- This frame lifts and lowers four disposable plastic combs in a laboratory instrument. 300 a year.
- Datum: the upright face of the yoke that carries it, at the rear; distances run forward from there, x from the middle.
- Combs lie at x = ±43 and ±97. Each has a flange 12.6 x 1.5 mm, with eight sleeves, 6 mm across, hanging below it from 15.5 to 78.5 mm. The flange's rounded nose ends at 9 mm.
- Users push the combs in from the front by hand. A sprung pip on top of the flange, at 86 mm, must click in: a 45° cone 1 mm high and 2.9 mm across its base, on a tongue of 4.2 N/mm.
- Rods 3.4 mm thick enter every sleeve from above.
- Yoke: M3 threads at x = ±20 and ±72, 3 mm dowels at x = ±60.
- A stalled drive pushes up on the sleeves with 120 N, at worst all on the front sleeve of one comb. Wiped with ethanol.

Combs that slide in without tools call for T-slots, and all four must agree with one pair of dowels. So the frame is milled from 6061 plate, 214 x 89 x 6.5 mm, and anodised.

Each slot is 13 x 1.8 mm with a 7 mm neck below for the sleeves and an opening above for the rods. The mouths flare by 0.8 mm, so that a comb finds its way in.

The pip drops into a 1.6 mm hole. With 0.3 mm of play above the flange, the hole's rim catches the cone while the tongue is still bent 0.35 mm. That leaves 0.35 x 4.2 = 1.5 N pressing the flange on its ledges.

Windows between the slots save weight. The rear ones leave an 8 mm bar, and the screws' heads sit against it inside them. If the front sleeve of an inner comb takes the whole load, two limbs 11 mm wide together see 120 N x 63 mm, about 107 MPa; 6061 yields at 275.

The part in FreeCAD (millimetres):

```python
"""Comb frame, drawn upside down: z = 0 is its top face. The yoke's face is at y = 131, and y falls toward the front."""

import FreeCAD as App
import Part
from FreeCAD import Vector

NEST_Y = 84
PITCH = 9
ROWS = [(k - 3.5) * PITCH for k in range(8)]
LANES = (-97, -43, 43, 97)
FRAME_T = 6.5
COMB_TOP = 214
COMB_FRONT = 42
YOKE_Y = 131
FLANGE_Z = 209
FLANGE_END = 122
SLOT_W = 13
SLOT_H = 1.8
NECK_W = 7
FLARE = 0.8
DETENT_Y = 45
DETENT_D = 1.6
SLOT_END = FLANGE_END - SLOT_W / 2
DOWEL_L, SLIP = 8, 3.02
DOWELS = [Vector(x, YOKE_Y - DOWEL_L, FRAME_T / 2) for x in (-60, 60)]
SCREWS = [Vector(x, YOKE_Y - 8, FRAME_T / 2) for x in (-72, -20, 20, 72)]
SCREW_L = 14
CLEARANCE = 3.4


def rounded(xs, ys, radius):
    box = Part.makeBox(xs[1] - xs[0], ys[1] - ys[0], FRAME_T, Vector(xs[0], ys[0], 0))
    return box.makeFillet(radius, [e for e in box.Edges if e.BoundBox.ZLength > FRAME_T / 2])


def slot(length, width, z):
    """A slot along X, with its length between the centres of its ends."""
    a, r = length / 2, width / 2
    return Part.Wire([
        Part.LineSegment(Vector(-a, -r, z), Vector(a, -r, z)).toShape(),
        Part.Arc(Vector(a, -r, z), Vector(a + r, 0, z), Vector(a, r, z)).toShape(),
        Part.LineSegment(Vector(a, r, z), Vector(-a, r, z)).toShape(),
        Part.Arc(Vector(-a, r, z), Vector(-a - r, 0, z), Vector(-a, -r, z)).toShape(),
    ])


floor = COMB_TOP - FLANGE_Z
frame = rounded((-107, 107), (COMB_FRONT, YOKE_Y), 2)

for left, right in zip(LANES, LANES[1:]):
    for ys in ((49, 82), (88, YOKE_Y - 8)):
        frame = frame.cut(rounded((left + 9, right - 9), ys, 4))

# T-slots for the combs, open above for the rods
for w, y0, z0, z1 in ((SLOT_W, 30, floor - SLOT_H, floor),
                      (NECK_W, 30, floor - SLOT_H, FRAME_T),
                      (NECK_W, NEST_Y + ROWS[0], 0, FRAME_T)):
    for x in LANES:
        tool = Part.Face(slot(SLOT_END - y0, w, z0)).extrude(Vector(0, 0, z1 - z0))
        tool.Placement = App.Placement(Vector(x, (y0 + SLOT_END) / 2, 0), App.Rotation(Vector(0, 0, 1), 90))
        frame = frame.cut(tool)

# flared mouths
depth = FLARE + 0.3
mouth_h = SLOT_H + 2 * FLARE
for x in LANES:
    mouth = Part.makeLoft([slot(SLOT_W - SLOT_H, mouth_h, 0),
                           slot(SLOT_W - SLOT_H, mouth_h - 2 * depth, -depth)], True, True)
    mouth.Placement = App.Placement(Vector(x, COMB_FRONT, floor - SLOT_H / 2), App.Rotation(Vector(1, 0, 0), 90))
    frame = frame.cut(mouth)

for spot in DOWELS:
    frame = frame.cut(Part.makeCylinder(SLIP / 2, DOWEL_L, spot, Vector(0, 1, 0)))
for x in LANES:
    frame = frame.cut(Part.makeCylinder(DETENT_D / 2, FRAME_T, Vector(x, DETENT_Y, 0)))  # takes the comb's pip
for spot in SCREWS:
    frame = frame.cut(Part.makeCylinder(CLEARANCE / 2, SCREW_L, spot, Vector(0, 1, 0)))

result = frame.removeSplitter()
Part.show(result)
```
